- Push rod between an ankle drive's crank and the heel of a running robot.
- Its ends screw into two bought ball joints whose centres are 158 mm apart. Each has a female M8 thread, open at 36 mm from the ball's centre and closed at 18 mm.
- A thin M8 nut, 4 mm high, locks each joint.
- The distance must be adjustable by a few millimetres when the ankle is set up.
- Load: push and pull, up to 7.4 kN at the end of the ankle's range, where the crank comes nearest to the rod's line.
- It works outdoors, in dust and damp air, and gets scratched.
- Four a year.

Scratches rule out a coating that has to stay whole, so the rod is stainless 303, which also threads well. It starts as 10 mm bright bar; the ends are turned to 8 mm and threaded M8.

The rod is 114 mm long. Each tip reaches 14 mm into its joint and stops 4 mm before the thread's floor, which is the room for shortening. The threads are 24 mm long, so the nut still has thread to run on when a joint is screwed right in.

Buckling is no concern: at 158 mm between the balls the Euler load of a 10 mm steel rod is about 37 kN. The thread is the weak section, with 7,400/36.6 = 202 MPa. That needs cold-drawn bar; annealed 303 would have little in hand.

CAD program (build123d, mm):

```python
"""Short rod."""

from build123d import *

SHORT_ROD = 158
ROD_D = 10
ROD_TIP = 22
ROD_THREAD = 24


def section_points(profile):
    """(radius, z) round a profile of (diameter, z) or (diameter, z, chamfer)."""
    plain, points = [Vector(p[0] / 2, p[1]) for p in profile], []
    for k, corner in enumerate(plain):
        if len(profile[k]) == 3:
            points += [corner + (plain[n % len(plain)] - corner).normalized() * profile[k][2] for n in (k - 1, k + 1)]
        else:
            points.append(corner)
    return [(p.X, p.Y) for p in points]


def half_section(profile):
    with BuildSketch(Plane.XZ, mode=Mode.PRIVATE) as sketch:
        with BuildLine():
            Polyline(section_points(profile), close=True)
        make_face()
    return sketch.sketch


def rod_profile(length):
    """Between ball centres at z = 0 and z = length; M8 at both ends."""
    end = [(0, ROD_TIP), (8, ROD_TIP, 1), (8, ROD_TIP + ROD_THREAD), (ROD_D, ROD_TIP + ROD_THREAD + 1)]
    return end + [(p[0], length - p[1], *p[2:]) for p in reversed(end)]


profile = rod_profile(SHORT_ROD)

with BuildPart() as piece:
    revolve(half_section(profile), Axis.Z)

result = piece.part
```
